Close the back of an isopropanol filling cabinet, 1800 mm wide from z = 90 to 1900 (x from the left, seen from the front); 20 a year. Inside, 10 mm sheets join it leak-tight: walls at both edges, floor, tub, shelf and roof with their undersides at z = 150, 672, 930 and 1890, and a partition with its left face at x = 1390, the tub to its left and the shelf to its right. Two 10 mm brackets, 100 mm wide about x = 80 and 1320 with undersides at z = 1000, and a 15 mm pipe stay from x = 1175 to 1255 with its underside at z = 1300 are welded on too, while five M6 screws 350 mm apart from x = 200 hold it to a steel frame at z = 125, at 15 to 30 °C. It needs access of 900x800 at (660,1350), 500x180 at (1090,555) and 560x444 at (380,422), and takes a 500x120 damper at (450,835) on six M4 screws, 240 mm apart in two rows 142 mm apart, four M6 manifold screws 180x36 about (1080,370), three 22.2 mm solvent ports 90 mm apart about (1035,384), M14 unions at (1540,500), (1320,850), (1300,230) and (1340,230), a G1/4 inlet at (1660,500), and 22, 40 and 32 mm electrical units at (1565,1500), (1565,1100) and (1665,1210), the 40 mm one on four M4 screws 60x60 and the 32 mm one on four M5 screws 136x100.

The difficulty here is a large plastic sheet on a steel frame. I mill the wall from 10 mm polypropylene, because it stands isopropanol and can be welded leak-tight to the other sheets.

Over the 1400 mm between the outer frame screws, PP grows more than steel by 1.4 m x 15 K x 0.134 mm/(m K) = 2.8 mm, or 1.4 mm at each end. The M6 screws therefore pass 10 mm holes, which allow 2 mm each way.

Grooves 3 mm deep and 10.2 mm wide on the inner face locate the joining sheets for welding; the one for the 15 mm pipe stay is 15.2 mm wide.

The two upper access openings have M5 threads round them for screwed covers, cut straight into the sheet. The M14 unions and the G1/4 inlet also screw into the wall, so they need no nuts. The solvent ports only pass through, in 24 mm holes with 0.9 mm of room all round. The damper's opening is 501 x 121 mm, 0.5 mm clear on each side.

CAD program (CadQuery, mm):

```python
"""Rear wall."""

import math
import cadquery as cq

SIDES = (-1, 1)
CLEAR = {3: 3.4, 4: 4.5, 5: 5.5, 6: 6.6, 8: 9}
G14 = 13.16
UNION_THREAD = 14
WIDTH, DEPTH, HEIGHT, SKIRT_Z = 1800, 1100, 1900, 90
WALL, THICK = 10, 15  # two of the sheets of the shell
CORNER_R = 6
INNER_RIGHT, INNER_REAR, CEILING = WIDTH - WALL, DEPTH - WALL, HEIGHT - WALL
BAY_X = 1400
PARTITION_X = BAY_X - WALL
SHELF_Z = 930
GROOVE, GROOVE_PLAY = 3, 0.2  # a sheet's edge stands in a groove of the next while they are welded
TUBE = 50
FRAME_Z = 100
FRAME_MID, FLOOR_Z = FRAME_Z + TUBE / 2, FRAME_Z + TUBE
FLOOR_TOP = FLOOR_Z + WALL
SHELL_SCREWS_X = (200, 550, 900, 1250, 1600)
SLIDING_HOLE = 10
PANEL_W = 560
PANEL_H = 444
PANEL_Z = 422
PANELS_X = (380, 1020)
COVER_COLUMNS, COVER_LAP = 4, 30
PLENUM_COVER, VALVE_HATCH = ((660, 1350), 960, 860, 4), ((1090, 555), 560, 240, 2)  # at, width, height, rows of screws
TUB_Y, TUB_Z, TUB_FALL = 100, 665, 1  # the low front edge, and degrees
BYPASS_AT = (450, 835)
BYPASS = (500, 120)
BYPASS_SCREWS = [(240 * k, 71 * s) for k in (-1, 0, 1) for s in SIDES]
VIEW_R = 12
BELTS_X = (80, 1320)
WEIGHT_TUBE_Z = 1010
TUBE_SHELF = 100
SWITCH_HOLE = 22.3
SIDE_Z = -16
MANIFOLD_D = 90
MANIFOLD_AT = (1035, INNER_REAR - MANIFOLD_D / 2, 400)
MANIFOLD_VALVES_X, MANIFOLD_FEEDS_X = (-90, 0, 90), (160, 200)  # supply, flush, return
MANIFOLD_SCREWS = [(x, z) for x in (-45, 135) for z in (-12, -48)]
PIPE_STAY_Z = 1300
PIPE_STAY_X = [x + 20 * s for x, s in zip(MANIFOLD_FEEDS_X, SIDES)]
ISOLATOR_AT, MAINS_AT, AIR_INLET_AT, NITROGEN_AT = (1565, 1500), (1565, 1100), (1540, 500), (1660, 500)  # in the rear wall
MAINS_SCREWS = (60, 60)
MAINS_BODY_D = 40
PURGE_UNIT_AT = (1665, 1210)
PURGE_SCREWS = (136, 100)
PURGE_OUTLET_D = 32
WATER_INLET_AT = (1320, 850)
WASTE_UNIONS = ((1300, 230), (1340, 230))


def corners(width, height, at=(0, 0)):
    return [(at[0] + s * width / 2, at[1] + t * height / 2) for s in SIDES for t in SIDES]


def moved(points, at):
    return [(at[0] + u, at[1] + v) for u, v in points]


def oblong(width, height, at, r):
    """A block as thick as the wall, with rounded corners, to cut an opening."""
    return cq.Workplane("XZ").moveTo(*at).rect(width, height).extrude(-WALL).edges("|Y").fillet(r)


def lying(u0, u1, v, thick=WALL):
    """The two ends of the middle of a level sheet's edge, and its thickness; its underside lies at v."""
    return (u0, v + thick / 2), (u1, v + thick / 2), thick


def standing(u, v0, v1, thick=WALL):
    """The same for an upright sheet, whose left face lies at u."""
    return (u + thick / 2, v0), (u + thick / 2, v1), thick


def groove(start, end, thick):
    """The slot that a sheet's edge stands in."""
    (u0, v0), (u1, v1) = start, end
    width = thick + GROOVE_PLAY
    length = math.hypot(u1 - u0, v1 - v0) + width
    angle = 90 if u0 == u1 else 0
    return cq.Workplane("XZ").moveTo((u0 + u1) / 2, (v0 + v1) / 2).slot2D(length, width, angle).extrude(-GROOVE)


def cover_screws(width, height, rows):
    right, top = COVER_COLUMNS - 1, rows - 1
    return [
        ((width - COVER_LAP) * (i / right - 0.5), (height - COVER_LAP) * (k / top - 0.5))
        for i in range(COVER_COLUMNS)
        for k in range(rows)
        if i in (0, right) or k in (0, top)
    ]


def tub_level(y):
    """The height of the tub's floor at y."""
    return TUB_Z + (y - TUB_Y) * math.tan(math.radians(TUB_FALL))


LONG_WALL_EDGES = [
    *[standing(x, SKIRT_Z, HEIGHT) for x in (0, INNER_RIGHT)],
    *[lying(WALL, INNER_RIGHT, z) for z in (FLOOR_Z, CEILING)],
    standing(PARTITION_X, FLOOR_TOP, CEILING),
    lying(BAY_X, INNER_RIGHT, SHELF_Z),
]
REAR_BRACKET_EDGES = [
    *[lying(x - TUBE_SHELF / 2, x + TUBE_SHELF / 2, WEIGHT_TUBE_Z - WALL) for x in BELTS_X],
    lying(*[MANIFOLD_AT[0] + x for x in PIPE_STAY_X], PIPE_STAY_Z, THICK),
]
GROOVES = [*LONG_WALL_EDGES, lying(WALL, PARTITION_X, tub_level(INNER_REAR) - WALL), *REAR_BRACKET_EDGES]

manifold = (MANIFOLD_AT[0], MANIFOLD_AT[2])
wall = (
    cq.Workplane("XZ")
    .moveTo(WIDTH / 2, (SKIRT_Z + HEIGHT) / 2)
    .rect(WIDTH, HEIGHT - SKIRT_Z)
    .extrude(-WALL)
    .cut(oblong(PANEL_W, PANEL_H, (PANELS_X[0], PANEL_Z), CORNER_R))
)
for at, width, height, rows in (PLENUM_COVER, VALVE_HATCH):
    wall = (
        wall.cut(oblong(width - 2 * COVER_LAP, height - 2 * COVER_LAP, at, VIEW_R))
        .pushPoints(moved(cover_screws(width, height, rows), at))
        .circle(5 / 2)
        .cutBlind(-WALL)
    )
wall = wall.cut(oblong(*[size + 1 for size in BYPASS], BYPASS_AT, CORNER_R))

for points, d in (
    ([(x, FRAME_MID) for x in SHELL_SCREWS_X], SLIDING_HOLE),
    (moved(BYPASS_SCREWS, BYPASS_AT), 4),
    (moved([(x, SIDE_Z) for x in MANIFOLD_VALVES_X], manifold), 24),
    (moved(MANIFOLD_SCREWS, manifold), CLEAR[6]),
    ([ISOLATOR_AT], SWITCH_HOLE),
    ([MAINS_AT], MAINS_BODY_D + 2),
    (corners(*MAINS_SCREWS, MAINS_AT), 4),
    ([PURGE_UNIT_AT], PURGE_OUTLET_D + 0.5),
    (corners(*PURGE_SCREWS, PURGE_UNIT_AT), 5),
    ([AIR_INLET_AT, WATER_INLET_AT, *WASTE_UNIONS], UNION_THREAD),
    ([NITROGEN_AT], G14),
):
    wall = wall.pushPoints(points).circle(d / 2).cutBlind(-WALL)

for edge in GROOVES:
    wall = wall.cut(groove(*edge))

result = wall
```
